Behind the scrubbing brushes of a street sweeper, two rubber blades gather the dirty water and lead it to one suction point. Design the beam that carries them.

It hangs under a flat deck by four M8 bolts from above, at 5° and 11° either side of the middle on a circle of 556 mm radius, centred ahead. In the middle a hose fitting 21 mm across reaches 6 mm below the deck, and a 25 mm suction tube with a 22 mm bore goes on below. The blades are 4 mm thick, each clamped by a 2 mm strip with M5 screws; the outer strip may reach 580 mm radius. The blades should span about 1,060 mm and leave room for the tube between them. A rubber guard 50 mm across, with an M8 stud 20 mm long, sits on each end.

Walls can push the guards with 500 N. The deck's underside runs 71 to 81 mm above the road. 60 a year, always wet.

Water runs along a curved blade to its middle, so the beam is an arc of 66.4° each way. I cut it by laser from 20 mm plate in 5052-H32, which resists wet salt and welds well to the suction tube. A bent bar would need correcting before its thirteen holes could line up; a cut arc is right at once.

The section is 36 mm wide, from 538 to 574 mm radius. That keeps the blades clear of the 25 mm tube and leaves 6 mm outside for blade and strip.

Only the middle is bolted, so each end is a cantilever of about 500 mm. The weakest section is at the first screw hole outside the bolts: 500 N × 468 mm / 3,240 mm³ gives 72 MPa against a yield of some 195. A hard collision would still bend it.

The guards must meet a wall alongside before the outer strip does, whose tips reach 531.5 mm from the machine's middle. With their holes on the bolts' radius of 556 mm, at 64.5°, they would reach only 527 mm and the strip would strike first. So the holes are at 564 mm radius and 65.4°. The guards reach 538 mm, 6 mm further out than the strip, and about 6 mm of metal is left beside each thread.

Six radial holes at 16°, 38° and 61° are drilled right through and tapped M5, so one hole serves both blades. The M8 threads use the full 20 mm height. It is powder coated after welding.

CAD program (OpenSCAD, mm):

```openscad
/*
Squeegee beam. x: to the machine's left, y: to its rear, z: up from the floor.

It is drawn raised off the road, with the deck's underside at z = 136; the arc's centre is at y = 944.
*/

$fn = 96;
eps = 0.1;

CONSOLE_DECK_Z = 136;
SQUEEGEE_R = 580;
SQUEEGEE_Y = 944;
SQUEEGEE_HALF = 531.5;
SQUEEGEE_BEAM = [36, 20];
BLADE_T = 4;
BAND_T = 2;
BAND_HIGH = 20;
SQUEEGEE_SWEEP = asin(SQUEEGEE_HALF / SQUEEGEE_R);
SQUEEGEE_MID = SQUEEGEE_R - BAND_T - BLADE_T - SQUEEGEE_BEAM[0] / 2;
SQUEEGEE_SCREWS = [-61, -38, -16, 16, 38, 61];
SQUEEGEE_BOLTS = [-11, -5, 5, 11];
SQUEEGEE_PORT = 22;
GUARD_R = 564;  // further out than the bolts, so that the guards meet a wall before the outer strip does
GUARD_ANGLE = 65.4;
SQUEEGEE_SCREW_Z = CONSOLE_DECK_Z - BAND_HIGH / 2;

wide = SQUEEGEE_BEAM[0];
high = SQUEEGEE_BEAM[1];

// A hole that goes down from the origin.
module drill(diameter, depth) {
    translate([0, 0, -depth - eps])
        cylinder(d = diameter, h = depth + 2 * eps);
}

// Place on the squeegee's arc, so many degrees to the left of its middle, with x pointing outwards.
module on_squeegee(angle, radius = SQUEEGEE_MID, z = CONSOLE_DECK_Z) {
    translate([0, SQUEEGEE_Y, z])
        rotate([0, 0, 90 - angle])
            translate([radius, 0, 0])
                children();
}

module squeegee_arc(radius, thickness, high) {
    translate([0, SQUEEGEE_Y, 0])
        rotate([0, 0, 90 - SQUEEGEE_SWEEP])
            rotate_extrude(angle = 2 * SQUEEGEE_SWEEP, $fn = 720)
                translate([radius, CONSOLE_DECK_Z - high])
                    square([thickness, high]);
}

difference() {
    squeegee_arc(SQUEEGEE_MID - wide / 2, wide, high);

    for (a = SQUEEGEE_BOLTS)
        on_squeegee(a) drill(8, high);

    for (a = [-GUARD_ANGLE, GUARD_ANGLE])
        on_squeegee(a, GUARD_R) drill(8, high);

    on_squeegee(0) drill(SQUEEGEE_PORT, high);

    for (a = SQUEEGEE_SCREWS)
        on_squeegee(a, SQUEEGEE_MID + wide / 2 + 1, SQUEEGEE_SCREW_Z)
            rotate([0, 90, 0])
                drill(5, wide + 2);
}
```
